- Closes the filling hole of a small jack's oil reservoir. The user pulls it out by hand to top up, and pushes it back without tools.
- The hole is 8 mm across, in the side of a steel shell 58 mm in outside diameter with a 1.5 mm wall.
- Inside, on the same axis, stands a tube 42 mm in outside diameter, which the plug must not touch.
- Mineral oil splashes against it; the reservoir sees no working pressure.
- 0 to 40 °C, greasy hands.
- 4,000 a year, at a cost of cents.

Mineral oil and a push fit point to nitrile rubber, moulded in one piece. The neck is 9 mm across in the 8 mm hole, so it seals by its own squeeze. It is 2 mm long for a 1.5 mm wall, because the shell is curved under the head.

Behind the neck a barb of 10.2 mm snaps in and holds the plug. It tapers to 7 mm at the tip, which finds the hole easily. The undercut is only 0.6 mm a side, so the barb strips out of a simple mould that parts under the head.

From shell surface to inner tube there are 8 mm. Neck and barb take 5 mm, which leaves about 3 mm free. The head is 13 mm across and 2.5 mm thick, enough for a fingernail, with a rounded edge.

The model, in CadQuery:

```python
"""Filler plug."""

import cadquery as cq

SHELL_T = 1.5
CHAMFER = 1
BREAK = 0.5
FILLER_D = 8
FILLER_HEAD = 13
FILLER_NECK = 9
FILLER_BARB = 10.2

tip = 2 * SHELL_T
neck = SHELL_T + BREAK

result = (
    cq.Workplane("XZ")
    .moveTo(0, 2.5)
    .lineTo(FILLER_HEAD / 2 - CHAMFER, 2.5)
    .tangentArcPoint((FILLER_HEAD / 2, 2.5 - CHAMFER), relative=False)
    .lineTo(FILLER_HEAD / 2, 0)
    .lineTo(FILLER_NECK / 2, 0)
    .lineTo(FILLER_NECK / 2, -neck)
    # barb
    .lineTo(FILLER_BARB / 2, -neck)
    .lineTo(FILLER_BARB / 2, -neck - BREAK)
    .lineTo(FILLER_D / 2 - BREAK, -neck - tip)
    .lineTo(0, -neck - tip)
    .close()
    .revolve(360, (0, 0), (0, 1))
)
```
